At each end of a shuttle rail a 12.7 mm steel stop plate closes the lane. This part joins plate and rail, and supports the rail's end.

Datum: the underside of the running flange and the back of the upright web.

- Rail: 4.8 mm steel. The running flange reaches 72 inward from the web's back to a lip that turns down. The outer bend radius between web and flange is 9.8. An upper flange starts 137.7 above the datum.
- Guide rollers run along the web's front between 40 and 55 above the datum; keep that band clear.
- The rail must come off its stop for transport.
- Loads: 5 kN down from the rail; 12 kN along it when a shuttle hits the stop, acting 56 inward of the web's back.
- Indoors, dry, down to −30 °C; 1600 a year.

The rail's end needs a seat under its flange and a grip on its web, which is an angle. It is laser-cut and bent from 6.35 mm S235, welded to the stop plate and bolted to the rail, so the two still part for transport.

The inside bend radius is 8 mm, less than the rail's 9.8, so the rail beds on both faces and not in the corner. The seat reaches 65 mm inward and stops short of the rail's lip. The upright leg is 112 mm high, below the upper flange.

Four M10 bolts go through the web in two rows, 24 and 97 mm above the seat, one below and one above the guide rollers' band. The 12 kN blow puts 3 kN of shear on each. Its offset turns the joint with 12 × 0.056 = 0.67 kN m. Over the 36 mm between the bolt columns that is 18.7 kN, or 9.3 per bolt, which M10 carries. The shoe is 80 mm long.

The model, in FreeCAD:

```python
"""Rail shoe. Angle that is welded to a stop; the rail's running flange lies on it, and its web is bolted to it.

x counts outward from the lane's middle, y along the rail from the shoe's middle, and z up from the underside of the shuttle's body.
The brief's datum lies at x = 532.26 (the web's back) and z = 37.54 (the flange's underside).
"""

import math

import FreeCAD as App
import Part
from FreeCAD import Vector

T2 = 1.9
T3 = 3.04
T5 = 4.76
T6 = 6.35
BEND_R = {T2: 2, T3: 3.2, T5: 5, T6: 8}  # inside radius for each gauge
CLEAR = {3: 3.4, 4: 4.5, 5: 5.5, 6: 6.6, 8: 9, 10: 11, 12: 13.5}  # clearance holes
WHEEL_D = 100
AXLE_Z = 92
TREAD_SQUEEZE = 0.3  # the empty shuttle flattens its driven treads so far
TRACK_Z = AXLE_Z - WHEEL_D / 2 + TREAD_SQUEEZE  # the rail's running face
RAIL_WEB = 527.5
RAIL_T = T5
RAIL_BACK = RAIL_WEB + RAIL_T
SHOE_L, SHOE_X, SHOE_TOP, SHOE_BOLTS = 80, 467, 150, [(y, z) for y in (-18, 18) for z in (62, 135)]  # y and z; as the shuttle is lifted out of the lane, its guide rollers rise clear of the bolts
RIGHT = Vector(1, 0, 0)


def peg(d, start, way, length):
    return Part.makeCylinder(d / 2, length, start, way)


def folded(top, corner, end, t, y):
    """The section of a bent sheet: one face runs along the line, and the metal lies to its left."""
    # the line runs down from top to the corner (x, z), then along -x to end
    x, z = corner
    r = BEND_R[t]
    cx, cz = x - r, z + r

    def bend(radius):
        s = radius * math.sqrt(0.5)
        return Part.Arc(Vector(cx + radius, y, cz), Vector(cx + s, y, cz - s), Vector(cx, y, cz - radius)).toShape()

    near = Part.makePolygon([Vector(cx, y, z), Vector(end, y, z), Vector(end, y, z - t), Vector(cx, y, z - t)])
    far = Part.makePolygon([Vector(x + t, y, cz), Vector(x + t, y, top), Vector(x, y, top), Vector(x, y, cz)])
    edges = [bend(r)] + near.Edges + [bend(r + t)] + far.Edges
    return Part.Face(Part.Wire(edges))


seat = TRACK_Z - RAIL_T
shoe = folded(SHOE_TOP, (RAIL_BACK, seat), SHOE_X, T6, -SHOE_L / 2).extrude(Vector(0, SHOE_L, 0))
for y, z in SHOE_BOLTS:
    shoe = shoe.cut(peg(CLEAR[10], Vector(RAIL_BACK, y, z), RIGHT, T6))

result = shoe
Part.show(result)
```
